Inside a vacuum interrupter, the arc throws off metal vapour. One design of shield is wanted for two places: over the bellows on the moving stem, and under the end cap on the fixed stem.

- Both stems are 25 mm in diameter, with a 34 mm collar against whose face the shield lies.
- Moving stem: the bellows, 48 mm across and 36 mm in the bore, is brazed to the shield's underside, so the shield's floor and its braze to the stem hold the vacuum. Cover at least the bellows' upper 20 mm, with the skirt clear of it.
- Fixed stem: the shield lies flat between collar and cap, and its skirt surrounds the collar and a getter ring of 44 mm.
- With the contacts open, keep 13 mm from the floating centre shield. Its lower edge, at 33 mm radius, lies 11.3 mm above the moving collar's face; its upper edge, at 36 mm radius, lies 35 mm below the fixed collar's face.
- No sharp edges toward the field; fit for a vacuum furnace.
- 3600 a year, without press tools.

Both places are served by one cup with a hole in its floor: 56 mm outside, 23 mm high, in 1 mm 304L sheet. The stainless steel goes through the brazing furnace with the stems.

The skirt is 54 mm inside, so it passes the 48 mm bellows with 3 mm all round, and it covers the upper 22 mm. On the fixed stem the same skirt has room for the getter ring.

The diameter can't grow much. With the contacts open, the cup's rounded shoulder is 13.8 mm from the centre shield's lower edge; at 60 mm across, that gap would fall below 13 mm. The bend has a 3 mm inside radius, and the rim is rounded in the barrel, because a sharp edge would concentrate the field.

The hole is reamed to 25.1 mm, which leaves 0.05 mm round the stem for the braze. The cup is spun, since press tools are ruled out.

The model, in CadQuery:

```python
"""End shield. Hangs over the bellows on the moving stem, and under the cap on the fixed one.

z = 0 is the floor's underside: the collar's face on the fixed stem, 1 mm below the collar's face on the moving one.
"""

import cadquery as cq

BRAZE_GAP = 0.1  # on the diameter
STEM_D = 25
SHIELD_T = 1

bore_r = (STEM_D + BRAZE_GAP) / 2
inner_r = 27.5 - SHIELD_T / 2
outer_r = 27.5 + SHIELD_T / 2
rim_z = -22
bend_r = 3  # inside the bend
outer_bend_r = bend_r + SHIELD_T

cup = (
    cq.Workplane("XZ")
    .moveTo(bore_r, SHIELD_T)
    .lineTo(outer_r - outer_bend_r, SHIELD_T)
    .tangentArcPoint((outer_bend_r, -outer_bend_r))
    .lineTo(outer_r, rim_z)
    .lineTo(inner_r, rim_z)
    .lineTo(inner_r, -bend_r)
    .tangentArcPoint((-bend_r, bend_r))
    .lineTo(bore_r, 0)
    .close()
    .revolve(360, (0, 0, 0), (0, 1, 0))
)

result = cup
```
